A robot stands on four small castors, but its round base plate is too high for them, and a little too small. A spacer is wanted that fixes one castor rigidly at the right place. 80 a year.

Datum: the castor's swivel axis, on the castor's mounting face.

- The plate's underside is 57 mm up. Its edge runs 8 mm from the axis, toward the robot's middle.
- M5 screws come down through the plate at 24 inward and 14 to either side, and at 44 inward on the centreline.
- The castor has an M8 x 15 threaded stem and 16 of trail, and swivels freely.
- Load: 106 N up, with a visitor leaning on the robot; or 30 N level at the wheel, 44 below the datum, when it meets a door strip.

The castor stands outside the plate, so the riser is a post with a flange that reaches inward. I print it in PETG, flange down, with thick walls round the inserts; this needs no tooling and little support.

With the castor swung outward, the load acts 8 + 16 = 24 beyond the plate's edge. It levers on that edge and pulls the inner screw with at most 106 x 24 / 36 = 71 N. A door strip that pushes the wheel outward pulls it harder, with up to 30 x (44 + 57) / 36 = 84 N. A heat-set M5 insert in plastic bears either. The flange is 14 thick, to hold inserts 9.5 long.

The post is 20 across, round a heat-set M8 insert for the stem. At the end of the insert's hole a door strip bends it with 30 x 61 = 1.8 N m, or 2.5 MPa. That is low enough to pull across the printed layers.

Two 5 mm ribs run from the post out to the nearer screws and stiffen the corner under the flange.

The model, in build123d:

```python
"""Castor riser."""

import math
from functools import cache
from build123d import *

BASE_Z = 106
CASTOR_H = 49
CASTOR_STEM = (8, 15)
RISER_D, RISER_FLANGE, RISER_RIB, RISER_BOSS = 20, 14, 5, 14
RISER_SCREWS = ((24, -14), (24, 14), (44, 0))  # toward the robot's middle, and across
INSERT_M5 = (6.4, 9.5)
INSERT_M8 = (9.6, 12.7)


def lifted(places, height):
    return [place * Pos(0, 0, height) for place in places]


def peg(places, d, start, end, mode=Mode.ADD):
    """A cylinder along each place's z axis."""
    with Locations(*lifted(places, (start + end) / 2)):
        Cylinder(d / 2, abs(end - start), mode=mode)


def bore(places, d, start, end):
    peg(places, d, start, end, Mode.SUBTRACT)


def insert_holes(places, insert):
    bore(places, insert[0], 1, -insert[1] - 2)


RISER_HOLES = [Pos(x, y, BASE_Z - CASTOR_H) for x, y in RISER_SCREWS]


@cache
def make_castor_riser():
    """A ribbed post between the base plate and a castor, about the castor's axis; +x points to the robot's middle."""
    top = BASE_Z - CASTOR_H
    with BuildPart() as riser:
        with BuildSketch(Plane.XY.offset(top)):
            Circle(RISER_D / 2)
            with Locations(*RISER_SCREWS):
                Circle(RISER_BOSS / 2)
            make_hull()
        extrude(amount=-RISER_FLANGE)
        peg([Pos()], RISER_D, 0, top - RISER_FLANGE)
        for x, y in RISER_SCREWS[:2]:
            with BuildSketch(Plane((0, 0, 0), (x, y, 0), (y, -x, 0))):
                Polygon((0, 0), (RISER_D / 2 - 1, 0), (math.hypot(x, y) + RISER_RIB, top - RISER_FLANGE), (0, top - RISER_FLANGE), align=None)
            extrude(amount=RISER_RIB / 2, both=True)
        bore([Pos()], INSERT_M8[0], 0, CASTOR_STEM[1] + 2)
        insert_holes(RISER_HOLES, INSERT_M5)
    return riser.part


result = make_castor_riser()
```
